At each corner of a shaker table's aluminium core two walls, 250 mm high, end in faces that lie in one plane at 45 degrees to them. From the corner's middle line these faces reach from 7 to 35 mm on either side, and each has M6 threads 26 mm out, at heights of 35, 125 and 215 mm. The part closes this corner and carries a 15 mm thick aluminium bracket, which is welded upright on its middle and holds up the table's overhang. With the specimen's load spread over the table, the bracket brings 3 kN, up or down, about 150 mm out from the part. 24 a year; the air is damp, from -20 to +80 °C.

The bracket's 3 kN at 150 mm make a moment of 0.45 kN m. If the plate tips about its lowest screws, the top pair, 180 mm higher, takes 2.5 kN, or 1.25 kN a screw. Six M6 are ample, and what decides is a plate that doesn't bend between them and takes a weld.

I cut it from 12 mm 6061, 70 mm wide, to cover both end faces, and 250 mm high like the walls. The same alloy as the bracket welds well and needs no paint here.

The six 6.6 mm holes stand 26 mm off the middle. A screw head is 10 mm wide, so 13.5 mm stay free between it and the bracket's side, enough for the bead and a key. The outline is laser-cut, the holes are drilled, and tumbling takes off the sharp edges.

CAD program (build123d, mm):

```python
"""Corner plate, drawn lying on its wall side: x runs across from the corner's middle line, y up from the walls' feet."""

import math
from collections import namedtuple
from functools import cache
from build123d import *

def tan(angle):
    return math.tan(math.radians(angle))


CORE_H = 250
CORNER_W, CORNER_T, CORNER_SCREWS = 70, 12, [(y, z) for y in (-26, 26) for z in (35, 125, 215)]
METRIC = {3: (0.5, 3.4, 5.5, 2.5), 4: (0.7, 4.5, 7, 3), 5: (0.8, 5.5, 8.5, 4), 6: (1, 6.6, 10, 5), 8: (1.25, 9, 13, 6),
          10: (1.5, 11, 16, 8), 12: (1.75, 13.5, 18, 10), 16: (2, 17.5, 24, 14), 20: (2.5, 22, 30, 17), 24: (3, 26, 36, 19)}
UP, DOWN = (0, 0, 1), (0, 0, -1)
Hole = namedtuple("Hole", "at way d depth tap pitch thread sink cone lead ream housing", defaults=(0, 0, 0, None, 0, 0.5, False, ()))


def passing(at, way, size, wall, sunk=0, **more):
    """A screw's clearance hole, counterbored for its head if sunk."""
    return Hole(at, way, METRIC[size][1], wall + 1, sink=(METRIC[size][2] + 2, sunk) if sunk else None, **more)


def point(place, at):
    return tuple((place * Pos(*at)).position)


def direction(place, way):
    return tuple((place * Pos(*way)).position - place.position)


def carried(place, holes):
    return [h._replace(at=point(place, h.at), way=direction(place, h.way)) for h in holes]


def outline(points):
    """A face through (x, y) points; (x, y, r) is reached by an arc, counter-clockwise if r is positive."""
    edges = []
    for a, b in zip(points[-1:] + points, points):
        p, q = Vector(*a[:2]), Vector(*b[:2])
        if len(b) == 2:
            edges.append(Edge.make_line(p, q))
        else:
            rise = math.copysign(abs(b[2]) - math.sqrt(max(b[2] ** 2 - (q - p).length ** 2 / 4, 0)), b[2])
            edges.append(Edge.make_three_point_arc(p, (p + q) / 2 + (q - p).normalized().cross(Vector(UP)) * rise, q))
    return Face(Wire(edges))


def filleted(corners):
    """Points for outline() from corners (x, y) or (x, y, fillet radius)."""
    points = []
    for a, b, c in zip(corners[-1:] + corners, corners, corners[1:] + corners[:1]):
        if len(b) == 2:
            points.append(b)
            continue
        at = Vector(*b[:2])
        back, on = (Vector(*a[:2]) - at).normalized(), (Vector(*c[:2]) - at).normalized()
        p, q = (at + way * b[2] / tan(back.get_angle(on) / 2) for way in (back, on))
        points += [(p.X, p.Y), (q.X, q.Y, math.copysign(b[2], on.cross(back).Z))]
    return points


def oblong(x0, y0, x1, y1, r=0):
    return filleted([(x, y, r) if r else (x, y) for x, y in ((x0, y0), (x1, y0), (x1, y1), (x0, y1))])


def prism(points, height, z=0, mode=Mode.ADD, on=Location()):
    if len(points) == 2 and all(len(p) == 3 for p in points):
        face = Pos((points[0][0] + points[1][0]) / 2, points[0][1]) * Face(Wire.make_circle(points[0][2]))
    else:
        face = outline(points)
    extrude(on * Pos(0, 0, z) * face, height, dir=direction(on, UP), mode=mode)


def drill_point(d):
    """Drills over 25 are flat."""
    return 0.3 * d if d <= 25 else 0


@cache
def hole_body(h):
    mouth = (h.tap or h.d) / 2
    if h.sink:
        steps = [(h.sink[0] / 2, -h.lead), (h.sink[0] / 2, h.sink[1]), *(h.housing or [(mouth, h.sink[1])])]
    else:
        steps = [(h.cone / 2 + h.lead, -h.lead), (mouth, h.cone / 2 - mouth)] if h.cone else [(mouth, -h.lead)]
    steps += [(mouth, h.thread), (h.d / 2, h.thread)] if h.tap else []
    steps += [(h.d / 2, h.depth), (0, h.depth + drill_point(h.d)), (0, -h.lead)]
    return Solid.revolve(Rot(90, 0, 0) * outline(steps), 360, Axis.Z)


def drill(holes):
    if holes:
        add([hole_body(h._replace(at=None, way=None)).moved(Plane(h.at, z_dir=h.way).location) for h in holes], mode=Mode.SUBTRACT)


Plate = namedtuple("Plate", "t edge windows holes", defaults=((), ()))


def plate(p, on=Location()):
    """A cut plate: its edge, its windows, and its drilled holes."""
    prism(p.edge, p.t, on=on)
    for window in p.windows:
        prism(window, p.t, mode=Mode.SUBTRACT, on=on)
    drill(carried(on, p.holes))


CORNER_PLATE = Plate(CORNER_T, oblong(-CORNER_W / 2, 0, CORNER_W / 2, CORE_H), holes=[passing((y, z, CORNER_T), DOWN, 6, CORNER_T) for y, z in CORNER_SCREWS])


@cache
def make_corner_plate():
    with BuildPart() as corner:
        plate(CORNER_PLATE)
    return corner.part


result = make_corner_plate()
```
